In a robot's wrist, a cross shaft must drive the input of the last reducer at a right angle, one to one. Design the gear; both shafts take the same one.

All distances are from the point where the two axes cross. Each shaft is 8 mm across, with a 2 x 2 x 6 key centred at 16 mm. Its shoulder is at 20.5 mm, with a 0.5 mm shim in front to set the mesh. A screw and washer hold the gear from the inner end, where the shaft stops at 11.8 mm. One gear goes in with its reducer through a 32 mm bore.

The reducer is 80:1, and the flange beyond it peaks at 29 N m and 337°/s, reversing all day. Play in the mesh shows at the tool. The room is greased and sealed. Two per arm, 600 a year.

Torque is small here: 29 / 80 = 0.36 N m, or 30 N on a tooth at 12 mm mean radius. Wear at about 4,500 rpm and the room decide instead.

The gear has 14 teeth of module 2 with a 5.5 mm face. It is 30.4 mm across the tips, so it passes the 32 mm bore, and the 8 mm bore with its keyway still has a 16 mm hub round it. The hub ends at 20 mm, against the shim. The inner face is at 11.5 mm, just past the shaft's end, so the washer clamps the gear and not the shaft.

The blank is turned from 16MnCr5 and broached. The teeth taper towards the crossing point, so the cutter mills them along straight rays from it. Case hardening to 60 HRC resists wear. The bore is then ground, and the two gears are lapped together, which takes out the cutter's marks. They stay a pair from then on.

Play in the mesh shows at the tool, so each tooth is only 0.04 mm thin at its outer end. That leaves 0.08 mm between the two gears, which is enough at this size, or 0.08 / 14 / 80 = 0.00007 rad (a quarter of an arcminute) at the flange. Teeth 0.16 mm thin would leave 0.32 mm, or a whole arcminute, and thicker shims couldn't cure that: they would make the teeth bear at their inner ends only.

The keyway is broached to P9, the tight fit. JS9, the light fit, would leave an h9 key up to 0.04 mm of play, and a drive that reverses all day hammers that wider. P9 leaves 0.02 mm at worst, with the smallest key, so a key that goes in loose is changed for a fuller one.

The part in build123d (millimetres):

```python
"""Bevel gear."""

import math
from build123d import *

KEYS = {8: (2, 1), 11: (4, 1.8), 19: (6, 2.8), 22: (6, 2.8)}  # DIN 6885 by shaft: width, depth in the hub; keys h9 in keyways P9, the tight fit for drives that reverse


def way(side):
    return Vector(*(float(side[0] + "1") * (side[1] == axis) for axis in "XYZ"))


def point(side, at, u=0, v=0):
    """A point at that level along the side's axis; u and v are the other two coordinates, in the order x, y, z."""
    return Vector({"X": (at, u, v), "Y": (u, at, v), "Z": (u, v, at)}[side[-1]])


def seat(side, at=0, u=0, v=0):
    """A place on a face, with z pointing out to that side."""
    return Plane(point(side, at, u, v), (0, 1, 0) if side[1] == "X" else (1, 0, 0), way(side)).location


def polar(radius, angle, u=0, v=0):
    return u + radius * math.cos(math.radians(angle)), v + radius * math.sin(math.radians(angle))


def both(size, middle=0):
    return middle - size, middle + size


def oblong(us, vs, r=0):
    return [(us[0], vs[0], r), (us[1], vs[0], r), (us[1], vs[1], r), (us[0], vs[1], r)]


def eased(corners):
    """Each corner (u, v, size) as the points of its round (size over 0) or its chamfer (under 0)."""
    runs = []
    for before, corner, after in zip(corners[-1:] + corners[:-1], corners, corners[1:] + corners[:1]):
        p, size = Vector(corner[:2]), sum(corner[2:])
        back, on = (Vector(before[:2]) - p).normalized(), (Vector(after[:2]) - p).normalized()
        if size > 0:
            half = math.radians(back.get_angle(on)) / 2
            reach = size / math.tan(half)
            runs.append([p + back * reach, p + (back + on).normalized() * (size / math.sin(half) - size), p + on * reach])
        else:
            runs.append([p - back * size, p - on * size] if size else [p])
    return runs


def anticlockwise(corners):
    area = sum(a[0] * b[1] - a[1] * b[0] for a, b in zip(corners, corners[1:] + corners[:1]))
    return corners if area > 0 else corners[::-1]


def outline(corners):
    runs = eased(anticlockwise(corners))
    with BuildSketch() as shape:
        with BuildLine():
            for run, following in zip(runs, runs[1:] + runs[:1]):
                if len(run) > 1:
                    (ThreePointArc if len(run) == 3 else Line)(*run)
                if (run[-1] - following[0]).length > 1e-5:
                    Line(run[-1], following[0])
        make_face()
    return shape.sketch


def radii(profile):
    return [(d / 2, *rest) for d, *rest in profile]


def prism(corners, side, start, end, draft=0, edge=0):
    """An outline drawn out toward that side, with draft, and the edge of its far end rounded."""
    place = seat(side, start)
    flip = Plane(place).y_dir.dot(point(side, 0, 0, 1))
    with BuildPart() as shape:
        extrude(outline([(u, v * flip, *r) for u, v, *r in corners]), abs(end - start), taper=draft)
        if edge:
            fillet(shape.edges().group_by(Axis.Z)[-1], edge)
    return place * shape.part


def pad(corners, side, start, end, draft=0, edge=0, mode=Mode.ADD):
    add(prism(corners, side, start, end, draft, edge), mode=mode)


def turned(profile):
    """A profile of (diameter, z, round or chamfer) corners, revolved about z."""
    with BuildPart() as shape:
        revolve(Plane.XZ * outline(radii(profile)), Axis.Z)
    return shape.part


def spin(profile, axis="Z", centre=(0, 0), mode=Mode.ADD):
    add(seat("+" + axis, 0, *centre) * turned(profile), mode=mode)


def keyway(shaft, start, end):
    wide, deep = KEYS[shaft]
    pad(oblong((0, shaft / 2 + deep), both(wide / 2)), "+Z", start, end, mode=Mode.SUBTRACT)


PRESSURE_ANGLE = 20
BEVEL_MODULE, BEVEL_TEETH, BEVEL_FACE, BEVEL_ADDENDUM, BEVEL_DEDENDUM, BEVEL_BACKLASH = 2, 14, 5.5, 1.7, 2.2, 0.04  # mitre pair, case hardened and lapped together; the backlash is taken off each gear's teeth, so the pair has twice as much
BEVEL_BORE = 8
BEVEL_Z = (11.5, 20)
BEVEL_HUB_D = 16
BEVEL_R = BEVEL_MODULE * BEVEL_TEETH / 2
BEVEL_TOE = 1 - BEVEL_FACE / (BEVEL_R * math.sqrt(2))


def back_cone(height, scale=1):
    """Diameter and z of the point that stands so high over the pitch cone, on the back cone or nearer the apex."""
    return 2 * scale * (BEVEL_R + height / math.sqrt(2)), scale * (BEVEL_R - height / math.sqrt(2))


BEVEL_DISH = back_cone(BEVEL_ADDENDUM, BEVEL_TOE)[0] - 2 * (BEVEL_Z[0] - back_cone(BEVEL_ADDENDUM, BEVEL_TOE)[1])
BEVEL_BLANK = [(BEVEL_BORE, BEVEL_Z[0], -0.3), (BEVEL_DISH, BEVEL_Z[0]), (*back_cone(BEVEL_ADDENDUM, BEVEL_TOE), -0.3), back_cone(BEVEL_ADDENDUM), back_cone(-2 * BEVEL_DEDENDUM),
               (BEVEL_HUB_D, back_cone(-2 * BEVEL_DEDENDUM)[1]), (BEVEL_HUB_D, BEVEL_Z[1], -0.3), (BEVEL_BORE, BEVEL_Z[1], -0.3)]


def bevel_flank(steps=8):
    """Half a tooth gap of the mitre gears, as points on the plane z = 1, from its root to past the tip."""
    alpha, pitch = math.radians(PRESSURE_ANGLE), BEVEL_R * math.sqrt(2)
    points = []
    for k in range(steps + 1):
        height = -BEVEL_DEDENDUM + (BEVEL_DEDENDUM + BEVEL_ADDENDUM + 0.4) * k / steps
        roll = math.acos(min(pitch * math.cos(alpha) / (pitch + height), 1))
        half = (math.pi * BEVEL_MODULE / 2 + BEVEL_BACKLASH) / (2 * pitch) - math.tan(alpha) + alpha + math.tan(roll) - roll
        d, z = back_cone(height)
        points.append(polar(d / 2 / z, math.degrees(half * math.sqrt(2))))
    return [(x, min(y for _, y in points[k:])) for k, (x, _) in enumerate(points)]


flank = bevel_flank()
with BuildSketch() as section:
    with BuildLine():
        Polyline(*flank, *[(x, -y) for x, y in flank[::-1]], close=True)
    make_face()
with BuildPart() as gap:
    loft([Pos(0, 0, z) * section.sketch.face().transform_geometry(Matrix([[z, 0, 0, 0], [0, z, 0, 0], [0, 0, 1, 0]])) for z in (7, 18)], ruled=True)
with BuildPart() as gear:
    spin(BEVEL_BLANK)
    keyway(BEVEL_BORE, BEVEL_Z[0] - 1, BEVEL_Z[1])
    with PolarLocations(0, BEVEL_TEETH, 180 / BEVEL_TEETH):
        add(gap.part, mode=Mode.SUBTRACT)

result = gear.part
```
